Sheet-metal boxes cover a machine's guideways and slide along them. Each box has a 3 mm stainless rear wall that must not touch the ways. Please design the runner that carries and guides it, one at each way.

Datum is the way's outer top edge, which is broken by 1 mm. The wall's edge stays 2 mm above the way's top and 1 mm outside its flank. Rivets of 3 mm go through the wall 9 mm up, at 30 mm inward and 2 mm outward. On the same face of the wall, a rubber bumper's lower edge is 18 mm up, and the box's side is at least 17 mm outside the flank. Each runner bears some 10 N at up to 125 mm/s on hardened, oiled steel. The same part must serve left and right. 1,200 a year.

It rubs on a hardened way that must not be scored, so the shoe is brass, which is the softer partner and runs well in oil. It's profiled and drilled from 4 mm flat, then tumbled.

The shape is an L. The long arm lies 40 mm across the way's top and carries the box. The short one hangs 12 mm down the flank and guides it, with 0.5 mm of play so that the left and right shoes can't jam. Both project past the wall's edge, by 2 mm on top and 0.5 mm at the side, so the steel wall never touches.

The inner corner has a radius of 0.8 mm, which clears the way's 1 mm edge break, so the long arm lies flat on the top and the short one can lie against the flank. A 1.6 mm radius is too big: the shoe rides up on that edge by 0.085 mm and comes to rest there, and the short arm stays 0.085 mm off the flank.

At 16 mm high the shoe stays 2 mm under the bumper, and at 12 mm outward it stays 5 mm off the box's side. Two 3.1 mm holes take the rivets. It is flat with both faces alike, so turning it over makes the other hand.

The model, in CadQuery:

```python
"""Cover shoe."""

import cadquery as cq

SHOE_T, SHOE_L, SHOE_H, SHOE_LEG, SHOE_PLAY, SHOE_RIVETS = 4, 40, 16, 12, 0.5, ((-30, 9), (2, 9))
RIVET_D = 3


def shoe_outline():
    """The inner corner's radius stays under the way's 1 mm edge break."""
    return [(-SHOE_L, 0, 2), (SHOE_PLAY, 0, 0.8), (SHOE_PLAY, -SHOE_LEG, 2), (SHOE_LEG, -SHOE_LEG, 2), (SHOE_LEG, SHOE_H, 2), (-SHOE_L, SHOE_H, 2)]


shoe = cq.Workplane("XY").polyline([p[:2] for p in shoe_outline()]).close().extrude(SHOE_T)
for x, y, radius in shoe_outline():
    shoe = shoe.edges(cq.selectors.NearestToPointSelector((x, y, SHOE_T / 2))).fillet(radius)

shoe = (
    shoe.faces(">Z")
    .workplane(origin=(0, 0, SHOE_T))
    .pushPoints(SHOE_RIVETS)
    .hole(RIVET_D + 0.1)
)

result = shoe
```
